- Holds the floating cable of a pool cleaning robot where it enters the body, so that a pull never reaches the plug below.
- Datum: the cable's axis, with z = 0 at the top of its moulded collar.
- Cable: 14 mm across, rising from a collar 21 mm across and 3 mm thick. It is 14 m long and already plugged in when this part goes on.
- Frame: two bosses at x = ±14, level with z = 0, with 2.3 mm pilot holes 7.5 mm deep.
- Room: a round recess 39.7 mm across, open at the top.
- Load: 150 N straight up on the cable.
- Outdoors, in chlorinated water.
- 20,000 a year.

The cable can't be threaded through a closed ring once it is plugged in, so the clamp is a horseshoe. Its 14.4 mm slot slides on from the side, and the rest lies on the collar. The outline is a 37 mm disc, which drops into the recess with over 1 mm to spare all round.

Two 2.9 mm screws take 75 N each. The weak section is the 11.3 mm bar behind the cable. Taking each half of the load 5.6 mm from the axis, the moment is 75 × (14 − 5.6) = 630 N mm. At 3.3 mm thick the section modulus is 11.3 × 3.3² / 6 = 20.5 mm³, so the stress is 31 MPa. ASA yields at roughly 45 MPa; that is enough for an occasional yank, but a pull test must confirm it.

It is a flat ASA moulding with 1° of draft, from a simple two-plate mould.

The model, in CadQuery:

```python
"""Cable clamp."""

import cadquery as cq

DRAFT = 1
SMALL_CLEAR_R = 1.6
CABLE_D = 14
RECESS_R = 20
CLAMP_T = 3.3
CLAMP_PITCH = 28

cable_slot = (
    cq.Workplane("XY")
    .center(0, RECESS_R / 2)
    .slot2D(RECESS_R + CABLE_D + 0.4, CABLE_D + 0.4, 90)
    .extrude(CLAMP_T, taper=-DRAFT)
)

screw_holes = (
    cq.Workplane("XY")
    .pushPoints([(-CLAMP_PITCH / 2, 0), (CLAMP_PITCH / 2, 0)])
    .circle(SMALL_CLEAR_R)
    .extrude(CLAMP_T, taper=-DRAFT)
)

clamp = (
    cq.Workplane("XY")
    .circle(RECESS_R - 1.5)
    .extrude(CLAMP_T, taper=DRAFT)
    .cut(cable_slot)
    .cut(screw_holes)
)

result = clamp
```
